Between two neighbouring fan ducts of a small drone the metal walls are left open so that wires can be laid in. Design the piece that closes them again.

Datum: centre of the craft's underside, X forward, Z up, mm. The ducts stand at (32, ±18.35), bore 31.4, wall 0.7. Each wall is missing from 42.5° rearward to 23.5° forward of the line joining the ducts, between the floor at Z 0.6 and the lid at Z 9.6. Three 0.6 leads enter each duct side by side, 2 wide in all, 30° rearward of that line, with their tops at Z 1.75. A flat cable 2.4 wide, or four wires, passes between the ducts.

Fan tips run 0.7 inside the bore, so nothing may move inward. Status lights shine in from X 21.8 and should glow through. A foam dot, 3 across and 0.4 thick when fitted, presses down from the lid at (32, 0). The rear pair is the same, turned round: 40,000 pieces a year.

One piece closes both ducts: two curved wings joined by a roof 9 mm long and 1.1 mm thick. Milky polycarbonate spreads the status lights, and moulding suits the curved walls.

The wings carry on the 31.4 mm bore and are 1.05 mm thick. The bores are 5.3 mm apart at their closest, so at least 3.0 mm remains for the cable. The walls lean away from the fan by 0.6° as draft.

The main risk is a wing end springing into the fan. At both ends a lap, also 1.05 mm thick, therefore reaches behind the metal wall, 6° past the opening on one side and 3.5° on the other, with 0.1 mm of play at the floor, which the draft widens to 0.19 mm at the top. It cannot move inward past that wall.

Notches 2.6 mm wide and 1.4 mm high let the leads through at the floor. The top stops at Z 9.5, and the foam dot sits in a recess and takes up the play. A second small recess sinks the gate.

CAD program (FreeCAD, mm):

```python
"""Duct liner. Closes both ducts at their neck, roofs the wire way and spreads the status lights."""

import math
import FreeCAD as App
import Part
from FreeCAD import Vector

LENGTH = 98.5
WIDTH = 71.2
FAN_X = 32
CORNER_R = LENGTH / 2 - FAN_X
FAN_Y = WIDTH / 2 - CORNER_R
BORE_R = 15.7
SEAM_Z = 9.6
FLOOR, DUCT_WALL = 0.6, 0.7
DUCT_R = BORE_R + DUCT_WALL
LINER_IN, LINER_OUT = 42.5, 23.5  # degrees of the bore that a liner fills, each way from the neck
LINER_WALL, LINER_PLAY, LINER_BRIDGE, DRAFT = 1.05, 0.1, 9, 0.6
LAP_T, LAP_ROOT, LAP_IN, LAP_OUT = 1.05, 4, 6, 3.5  # laps behind the duct walls; degrees on the liner and past each of its ends
LINER_TOP, LINER_GATE = SEAM_Z - LINER_PLAY, 3.1  # the gate is sunk beside the foam dot
DOT_D = 3
DOT_GAP = 0.4
LEAD_NOTCH = (2.6, 1.4)
PLAY = 0.1
X, Y, Z = Vector(1, 0, 0), Vector(0, 1, 0), Vector(0, 0, 1)
MOUNT = App.Placement(Vector(FAN_X, FAN_Y, 0), App.Rotation(Z, 240))


def liner_sector(r0, r1, span, z):
    """A part of a duct's wall, between two radii and two angles from the neck."""
    centre = Vector(FAN_X, FAN_Y, z)
    inner, outer = [Part.makeCircle(r, centre, Z, 270 + span[0], 270 + span[1]) for r in (r0, r1)]
    start, end = [Part.makeLine(inner.Vertexes[i].Point, outer.Vertexes[i].Point) for i in (0, 1)]
    return Part.Wire([inner, end, outer, start])


height = LINER_TOP - FLOOR
lean, lap_r = height * math.tan(math.radians(DRAFT)), DUCT_R + LINER_PLAY
twist = math.degrees(lean / lap_r)
spare = math.degrees(LINER_PLAY / BORE_R)
neck = Vector(FAN_X, FAN_Y, FLOOR)

wing = Part.makeCone(BORE_R + LINER_WALL, BORE_R + LINER_WALL + lean, height, neck)
wing = wing.cut(Part.makeCone(BORE_R, BORE_R + lean, height, neck))
# Both ends of the wing lean inwards by the draft
for angle, tilt, y in ((270 - LINER_IN + spare, -DRAFT, 0), (270 + LINER_OUT - spare, DRAFT, -20)):
    side = Part.makeBox(20, 20, 12, Vector(0, y, -1))
    side.Placement = App.Placement(neck, App.Rotation(Z, angle) * App.Rotation(X, tilt))
    wing = wing.common(side)

# Laps behind the duct wall keep both ends of a wing out of the duct
laps = []
for start, end, turn in ((-LINER_IN - LAP_IN, LAP_ROOT - LINER_IN, twist), (LINER_OUT - LAP_ROOT, LINER_OUT + LAP_OUT, -twist)):
    sections = [liner_sector(lap_r + k * lean, lap_r + LAP_T + k * lean, (start + k * turn, end + k * turn), FLOOR + k * height)
                for k in (0, 1)]
    laps.append(Part.makeLoft(sections, True, True))
wing = wing.multiFuse(laps).removeSplitter()

notch = Part.makeBox(6, LEAD_NOTCH[0], LEAD_NOTCH[1], Vector(BORE_R - 3, -LEAD_NOTCH[0] / 2, FLOOR))
notch.Placement = MOUNT
wing = wing.cut(notch)

bridge = Part.makeBox(LINER_BRIDGE, FAN_Y, 1.1, Vector(FAN_X - LINER_BRIDGE / 2, -FAN_Y / 2, LINER_TOP - 1.1))
for y in (FAN_Y, -FAN_Y):
    bridge = bridge.cut(Part.makeCylinder(BORE_R + LINER_WALL / 2, 1.1, Vector(FAN_X, y, LINER_TOP - 1.1)))
liner = bridge.multiFuse([wing, wing.mirror(Vector(0, 0, 0), Y)]).removeSplitter()

dot = Part.makeCone(DOT_D / 2 + PLAY, DOT_D / 2 + 2 * PLAY, DOT_GAP, Vector(FAN_X, 0, SEAM_Z - DOT_GAP))
gate = Part.makeCone(0.9, 0.9 + PLAY, DOT_GAP, Vector(FAN_X + LINER_GATE, 0, SEAM_Z - DOT_GAP))

result = liner.cut(dot).cut(gate)
Part.show(result)
```
